Needed: 60 a year, two for each suction head of a panel stacker.

- Job: carry one end of each of seventeen cup bars. Their clamps must slide along it and hold anywhere between -1,105 and +1,160 mm from its middle.
- It hangs below two cross bars, at 1,380 mm either side of the middle. Each joint has a sleeve 80 mm long round the bar and one upright M12 bolt.
- Load: half of an 80 kg panel, plus about 29 kg of clamps and cup bars, spread along the length. The swing can double it.
- The cups give 25 mm; sag should use little of that.
- The head moves on a 1.2 m arm twelve times a minute, so mass counts.
- Dusty hall; operators shift the clamps by hand.

Sag and mass decide this bar, not strength. An extruded 6063-T6 box, 40 x 100 x 3 mm, weighs 6 kg at 2,840 mm; the same section in steel would weigh 18 kg.

Standing on edge, with its rounded corners, it has 0.94 million mm⁴. With 740 N spread over 2,760 mm it sags 3 mm, of the 25 that the cups can take up. At 60 mm depth it would sag more than 10. Doubled by the swing, the load gives only 27 MPa.

The outside stays smooth and constant from end to end, so clamps go on from the end and slide anywhere. The only holes are two of 13.5 mm, right through at ±1,380 mm, for the joint bolts. The bar runs 40 mm past each, which fills the sleeve. It is sawn, drilled in a jig and anodised, so the clamps don't scuff bare metal.

The model, in OpenSCAD:

```openscad
// Long bar.

$fn = 96;

SIDES = [1, -1];
CLEAR_12 = 13.5;  // clearance hole, ISO 273
SPINE_X = 1400;
BAR_W = 40;
BAR_H = 100;
BAR_WALL = 3;
SLEEVE_L = 80;
CROSS_X = SPINE_X - BAR_W / 2;
eps = 0.1;

module rounded_rectangle(w, h, r) {
    offset(r = r)
        square([w - 2 * r, h - 2 * r], center = true);
}

module box_section(w, h, wall) {
    difference() {
        rounded_rectangle(w, h, 1.5 * wall);
        rounded_rectangle(w - 2 * wall, h - 2 * wall, 0.5 * wall);
    }
}

module bar() {
    difference() {
        rotate([90, 0, 90])
            linear_extrude(height = 2 * CROSS_X + SLEEVE_L, center = true)
                box_section(BAR_W, BAR_H, BAR_WALL);
        for (s = SIDES)
            translate([s * CROSS_X, 0, 0])
                cylinder(d = CLEAR_12, h = BAR_H + 2 * eps, center = true);
    }
}

bar();
```
